- A tension spring turns a cart's steering through a lever. This part is what the spring hooks on to.
- Datum: the lever's underside. The lever is 10 mm steel with a 10.2 mm hole.
- The spring's line lies 29 mm below the datum. Its hook is 4.5 mm wire and must stay at that height while it swings round the part.
- Pull: 60 to 420 N, square to the part's axis.
- Room: 68 mm below the datum, and 22 mm above the lever's top face.
- It must be possible to hold it from below while it is tightened.
- Dry, under a hood. 500 a year.

420 N at 29 mm bends the post with 12.2 Nm where it meets the lever. A 16 mm body sees only 30 MPa there, but an M10 stud alone would be marginal. So a shoulder seats on the lever, and a lock nut pulls it tight. About 4.3 kN keeps the shoulder closed, which is 95 MPa in the 7.6 mm undercut behind the thread.

The stud is 24 mm long: 10 for the lever and 14 for the nut, inside the 22 mm of room. A groove 5 mm wide and 11 mm across keeps the 4.5 mm hook at its height and lets it turn.

The body ends 57 mm below the lever, 11 mm short of what lies beneath. Two flats, 13 mm apart on the last 8 mm, take a spanner. It is turned from free-cutting bright bar, since it is mostly grooves and thread, and zinc-plated.

CAD program (build123d, mm):

```python
"""Lever post, drawn upside down: z = 0 is the lever's underside, and +z points down."""

import math
from build123d import *

DECK_Z = 216
HOUSING_H = 84
HOUSING_TOP = DECK_Z + HOUSING_H
LEVER_Z = HOUSING_TOP + 4
LEVER_T = 10
SPRING_Z, SPRING_POST_D, SPRING_POST_NECK = 275, 16, 11
SIDES = (1, -1)


def sin(degrees):
    return math.sin(math.radians(degrees))


def tan(degrees):
    return math.tan(math.radians(degrees))


def level(z):
    """Sketch plane at a height: x, y; extrudes upward."""
    return Plane.XY.offset(z)


def outline(points, plane=Plane.XY):
    """A face from its corners (a, b) or (a, b, radius)."""
    spots = [Vector(*p[:2]) for p in points]
    runs = []
    for k, p in enumerate(spots):
        if len(points[k]) < 3:
            runs.append([p])
            continue
        a, b = (spots[k - 1] - p).normalized(), (spots[(k + 1) % len(spots)] - p).normalized()
        half, r = a.get_angle(b) / 2, points[k][2]
        runs.append([p + a * (r / tan(half)), p + (a + b).normalized() * (r / sin(half) - r), p + b * (r / tan(half))])
    edges = []
    for run, after in zip(runs, runs[1:] + runs[:1]):
        edges += [Edge.make_three_point_arc(*run)] if len(run) > 1 else []
        edges += [Edge.make_line(run[-1], after[0])] if (run[-1] - after[0]).length > 1e-6 else []
    face = Face(Wire(edges))
    return plane * (face if face.normal_at().Z > 0 else -face)


def rectangle(a0, a1, b0, b1, r=0, plane=Plane.XY):
    return outline([(a, b, r) if r else (a, b) for a, b in ((a0, b0), (a1, b0), (a1, b1), (a0, b1))], plane)


def half_section(points):
    """Half the section of a round piece, from its corners (diameter, z) or (diameter, z, chamfer)."""
    spots, out = [Vector(p[0] / 2, p[1]) for p in points], []
    for k, p in enumerate(spots):
        ends = (spots[k - 1], spots[(k + 1) % len(spots)]) if len(points[k]) > 2 else ()
        out += [p + (q - p).normalized() * points[k][2] for q in ends] or [p]
    return outline([(p.X, p.Y) for p in out], Plane.XZ)


def block(x0, x1, y0, y1, z0, z1, r=0, mode=Mode.ADD):
    extrude(rectangle(x0, x1, y0, y1, r, level(z0)), z1 - z0, mode=mode)


LEVER_STUD = LEVER_T + 14
length = LEVER_Z - SPRING_Z + 28
stud = LEVER_STUD
groove = LEVER_Z - SPRING_Z

d = SPRING_POST_D
neck = [(d, groove - 2.5), (SPRING_POST_NECK, groove - 2.5), (SPRING_POST_NECK, groove + 2.5), (d, groove + 2.5)]
with BuildPart() as part:
    revolve(half_section([(0, -stud), (10, -stud, 1), (10, -3), (7.6, -3), (7.6, 0), (d, 0), *neck, (d, length, 1), (0, length)]), Axis.Z)
    for side in SIDES:
        block(*sorted((side * 6.5, side * d)), -d, d, length - 8, length, mode=Mode.SUBTRACT)

result = part.part
```
